- Small gear and hub of a compound gear in a servo. It runs on a fixed hardened pin of 1.5 mm at 3,730 rpm, in grease.
- Datum: the thrust collar under it, 3.0 dia. A cover's thrust face lies 3.1 above.
- It drives a 44-tooth wheel, module 0.3, 20 degrees, profile shift -0.4, at 8.1 mm centres; that wheel's face runs from 0.2 to 1.7.
- At its top it carries a wheel 1.1 thick with a 3.0 bore, soft inside, which brings in 0.07 N m. No key or screw fits.
- Stall load on the teeth: 47 N.
- Play on the pin adds to the steering's play, so keep it to a few hundredths.
- 3,000 pieces a year.

Contact pressure rules here: 47 N on a 1.5 mm face is about 1,650 MPa at stall. The pinion is therefore 16MnCr5, hobbed, case-hardened, ground and nickel-plated.

The centres give 10 teeth, shifted out by 0.4 module against undercut. They are hobbed along the full 3.0 length. Over the top 1.1 they are shortened to 3.03 across, and these stubs press into the softer bore of the wheel and lock it. The remaining 1.9 of full teeth overlaps the driven wheel by 0.2 at both ends.

The bore is 1.52, for 0.02 play on the pin, with 0.49 of steel left under the tooth roots. Pressing the wheel on closes it slightly, so it is lapped to size last. The overall length leaves 0.1 under the cover's thrust face.

The model, in CadQuery:

```python
"""Second pinion."""

import math
import cadquery as cq

TOWER_Z = 21
PRESSURE_ANGLE, SHIFT = 20, 0.4
TOPPING = 0.1  # modules off the pinions' tips, for a land of 0.4 module
BACKLASH = 0.015  # off each tooth before hardening and plating; with the bores' play it gives under a degree at the output
PINION_2 = (0.3, 10, SHIFT)
WHEEL_2_T = 1.1
GEAR_TOP_Z = 24.4
SMALL_STUB = 3
STUB_GRIP = 0.03
PINION_BORE = 1.52
THRUST_T = 0.4
LEAD_IN = 0.15


def polar(centre, radius, angle):
    return centre[0] + radius * math.cos(math.radians(angle)), centre[1] + radius * math.sin(math.radians(angle))


def tip_d(gear):
    module, teeth, shift = gear
    return module * (teeth + 2 + 2 * shift - 2 * TOPPING * (shift > 0))


UPPER_GEARS_Z = TOWER_Z + THRUST_T
PINION_2_L = GEAR_TOP_Z - UPPER_GEARS_Z


def gear_outline(gear):
    """Involute teeth, the first of them on +x."""
    module, teeth, shift = gear
    alpha = math.radians(PRESSURE_ANGLE)
    pitch, tip = module * teeth / 2, tip_d(gear) / 2
    base, root = pitch * math.cos(alpha), pitch + (shift - 1.25) * module
    thickness = module * (math.pi / 2 + 2 * shift * math.tan(alpha)) - BACKLASH

    def flank(radius, side, angle=0):
        roll = math.acos(min(base / radius, 1))
        half = thickness / (2 * pitch) + math.tan(alpha) - alpha - math.tan(roll) + roll
        return polar((0, 0), radius, angle + side * math.degrees(half))

    foot = max(base, root)
    middle = (foot + tip) / 2
    outline = cq.Workplane("XY").moveTo(*flank(root, -1))
    for k in range(teeth):
        angle = k * 360 / teeth
        if root < base:
            outline = outline.lineTo(*flank(base, -1, angle))
        outline = (
            outline.threePointArc(flank(middle, -1, angle), flank(tip, -1, angle))
            .threePointArc(polar((0, 0), tip, angle), flank(tip, 1, angle))
            .threePointArc(flank(middle, 1, angle), flank(foot, 1, angle))
        )
        if root < base:
            outline = outline.lineTo(*flank(root, 1, angle))
        outline = outline.threePointArc(
            polar((0, 0), root, angle + 180 / teeth), flank(root, -1, (k + 1) % teeth * 360 / teeth)
        )
    return outline.close()


def turned(profile):
    """A solid of revolution about z through points (radius, z)."""
    return cq.Workplane("XZ").polyline(profile).close().revolve(360, (0, 0, 0), (0, 1, 0))


def bore_profile(d, length, lead_in):
    """A bore with a lead-in at both ends, from its top down."""
    return [(d / 2 + lead_in, length), (d / 2, length - lead_in), (d / 2, lead_in), (d / 2 + lead_in, 0)]


def toothed(gear, profile):
    """A turned blank with teeth cut along all of its length."""
    return gear_outline(gear).extrude(max(z for _, z in profile)).intersect(turned(profile), clean=True)


gear = PINION_2
length = PINION_2_L
stub_d = SMALL_STUB
stub_l = WHEEL_2_T

past_tips, stub = tip_d(gear) / 2 + 1, (stub_d + STUB_GRIP) / 2
outside = [(past_tips, 0), (past_tips, length - stub_l), (stub, length - stub_l), (stub, length - LEAD_IN / 2), (stub - LEAD_IN / 2, length)]

result = toothed(gear, outside + bore_profile(PINION_BORE, length, LEAD_IN))
```
